The outside of each leg on a six-legged toy is a smooth cover that a child clips on by hand. It also has to lock the leg's upper joint.

Axes: s up the leg and h outward, from the lower joint's bar; widths are about the middle plane. The core inside has a 2.2 mm spine whose outer edge lies at h 9.6 from s 5.1 to 13.7, and falls from h 9.4 to 9.2 between s -4 and -8. Two sprung hooks, 4.8 mm wide, rise beside it at s 2.65 to 3.8 and 15.0 to 16.2. Their tips point at each other by 0.45 mm and catch at h 10.85. The upper joint's 2.6 mm bar lies at s 16.9, h 4.5, in a jaw open toward +s. Its link, 12.6 mm wide over two cheeks that stand 9.3 mm apart at the bar, comes in level from the inboard side and tilts 17° each way. The leg's top leans 15° inboard, so from the h axis the link swings from 2° toward -s to 32° toward +s. The foot, 10.2 mm wide, is centred at s -24.4, h 1.1 and must reach the floor.

Room: 24 mm wide, s -31 to 27, h up to 17. It must survive falls from 0.75 m. 300,000 a year.

A domed shell with 1.5 mm walls, about 20 mm wide and 50 mm long, covers the core and has no sharp corners to take a fall. ABS is tough and moulds with a good visible face.

Two windows, 5.4 x 4.4 mm, let the core's hooks through. Each has a ledge 1.2 mm thick that rests on the spine at h 9.6 and is caught at h 10.8, so the shell sits with 0.05 mm of play. The windows also let pins in the mould form the ledges' outer faces without slides.

Inside, two ribs end about 0.2 mm above the upper bar and shut its open jaw: the link can't come out while the shell is on. Two more ribs straddle the spine and stop the shell from twisting.

A notch 15.2 mm wide at the top gives the link 1.3 mm each side. An 11 mm opening at the lower end lets the foot show. A shallow groove and band break up the front.

The model, in CadQuery:

```python
"""Leg shell."""

import math
import cadquery as cq

DRAFT = 1.0
LINK_GAP = 17.5
BAR_D = 2.6
LEG_LEAN = 15
SHELL_CROWN = [(24.3, -5), (23.9, 2), (22.6, 7.7), (19.3, 12.5), (13.2, 14.9), (3.2, 14.8), (-6.5, 13.7), (-12.6, 12.3), (-19.9, 9.6), (-24.5, 6.6), (-27.5, 2), (-28.2, -5)]
SHELL_FLANK = [(20.4, -5), (20.1, 2), (18.6, 7.4), (15.4, 10.9), (10, 12.4), (1.5, 12.4), (-6.5, 11.3), (-11.8, 10), (-17.5, 7.4), (-21, 4.4), (-23, 0.5), (-23.6, -5)]
SHELL_PLAN = [(28, 10.1), (12, 10.0), (-9, 8.7), (-30, 5.9)]
SHELL_EDGE, SHELL_PART, SHELL_WALL, SHELL_ROUND = -4.2, -0.3, 1.5, 1.6
SHELL_WINDOWS, WINDOW_W, WINDOW_H = (16.6, 2.2), 5.4, 4.4
HOOK, HOOK_H = 0.55, 10.8
SHELL_GROOVE = (-10.9, -12.3)


def lean(height, draft):
    return abs(height) * math.tan(math.radians(draft))


def block(x0, x1, y0, y1, z0, z1, draft=DRAFT):
    """A rectangular block from height z0 to z1, narrowing by its draft."""
    w, h, slim = abs(x1 - x0), abs(y1 - y0), 2 * lean(z1 - z0, draft)
    return (
        cq.Workplane("XY", origin=((x0 + x1) / 2, (y0 + y1) / 2, z0))
        .rect(w, h)
        .workplane(offset=z1 - z0)
        .rect(w - slim, h - slim)
        .loft(ruled=True)
    )


def across(points, reach):
    """A side profile (y, z), drawn across the leg to reach on both sides."""
    return cq.Workplane("YZ", origin=(-reach, 0, 0)).polyline(points).close().extrude(2 * reach)


def curve_inset(points, by):
    """The points of an open curve, moved to its left."""
    out = []
    for k, p in enumerate(points):
        near = points[max(k - 1, 0):k + 2]
        way = sum(((cq.Vector(*b) - cq.Vector(*a)).normalized() for a, b in zip(near, near[1:])), cq.Vector(0, 0, 0)).normalized()
        out.append((p[0] - way.y * by, p[1] + way.x * by))
    return out


def leg_body(inset):
    """The leg shell's outer form, smaller by inset: x across, y along the leg, z outward."""
    sections = []
    for x, row in ((-11, SHELL_FLANK), (0, SHELL_CROWN), (11, SHELL_FLANK)):
        points = curve_inset(row, inset * (1.1 if x else 1))
        points[0], points[-1] = (points[0][0], row[0][1] - inset), (points[-1][0], row[-1][1] - inset)
        sections.append(
            cq.Workplane("YZ", origin=(x, 0, 0))
            .spline(points, parameters=list(range(len(points))))
            .close()
            .val()
        )

    def plan(h, slim):
        right, left = ([(side * (w - inset - slim), s) for s, w in SHELL_PLAN] for side in (1, -1))
        return (
            cq.Workplane("XY", origin=(0, 0, h))
            .spline(right)
            .lineTo(*left[-1])
            .spline(left[::-1])
            .close()
            .val()
        )

    levels = [plan(-8, lean(8, DRAFT if inset < 1 else -2)), plan(SHELL_PART, 0), plan(17, lean(17, 2))]
    body = cq.Workplane(obj=cq.Solid.makeLoft(sections)).intersect(
        cq.Workplane(obj=cq.Solid.makeLoft(levels[::2] if inset >= 1 else levels, True))
    )
    if inset >= 1:
        return body
    crown_edges = sorted(body.edges().vals(), key=lambda e: e.Length())[-2:]
    return body.newObject(crown_edges).fillet(SHELL_ROUND - inset)


def foot_outline(z, inset):
    """The foot's opening at height z, moved in by inset; its inner corner is round."""
    slope = math.atan2(3.8, 5.5)
    centre, r = -24.8 + 7 / math.cos(slope), 7 + inset
    x, y = 5.5 - inset, -35 + inset
    tx, ty = r * math.sin(slope), centre - r * math.cos(slope)
    tip = ty + (x - tx) * math.tan(slope)
    return (
        cq.Workplane("XY", origin=(0, 0, z))
        .moveTo(-x, y)
        .lineTo(x, y)
        .lineTo(x, tip)
        .lineTo(tx, ty)
        .threePointArc((0, centre - r), (-tx, ty))
        .lineTo(-x, tip)
        .close()
        .val()
    )


(top, bottom), half = SHELL_GROOVE, WINDOW_W / 2
groove = across([(top, -9), (top + 0.5, 18), (bottom - 1.6, 18), (bottom, -9)], 12).cut(leg_body(0.55))
band = block(0.1 - half, half - 0.1, SHELL_WINDOWS[1], SHELL_WINDOWS[0] + 4, 18, 10.5).cut(leg_body(0.25))
bar = LINK_GAP * math.cos(math.radians(LEG_LEAN))

below = (
    across([(20.6, SHELL_EDGE), (-21, SHELL_EDGE), (-26.2, SHELL_PART), (-40, SHELL_PART), (-40, -12), (40, -12), (40, SHELL_PART), (20.9, SHELL_PART)], 12)
    .edges(cq.selectors.NearestToPointSelector((0, 20.6, SHELL_EDGE)))
    .fillet(3.4)
    .edges(cq.selectors.NearestToPointSelector((0, -21, SHELL_EDGE)))
    .fillet(9)
)
# the opening at the shell's top, where the upper link comes in
leg_notch = across([(15, -9), (30, -9), (30, 2.6), (15, 2.6)], 7.6)
foot = cq.Workplane(obj=cq.Solid.makeLoft([foot_outline(12, 0), foot_outline(-9, lean(21, DRAFT))], True))

shell = (
    leg_body(0)
    .cut(groove)
    .cut(band)
    .cut(leg_body(SHELL_WALL))
    .cut(below)
    .cut(leg_notch)
    .cut(foot)  # the foot shows here
)

ribs = cq.Workplane("XY")
for side in (1, -1):
    ribs = ribs.union(block(side * 3.1, side * 4.4, bar + BAR_D / 2 + 0.12, 25, 16, 2.7, draft=0.55))  # shut the core's upper jaw
    ribs = ribs.union(block(side * 1.15, side * 2.3, -8, -4, 15, 8, draft=0.55))  # straddle the core
for s, way in zip(SHELL_WINDOWS, (-1, 1)):
    edge = s + way * WINDOW_H / 2
    ribs = ribs.union(block(-half + 0.1, half - 0.1, edge - way * HOOK, edge + way * 1.1, 15, HOOK_H - 1.2, draft=0.55))
shell = shell.union(ribs.intersect(leg_body(0.8)))

for s in SHELL_WINDOWS:
    shell = shell.cut(block(-half, half, s - WINDOW_H / 2, s + WINDOW_H / 2, 16, HOOK_H))

result = shell
```
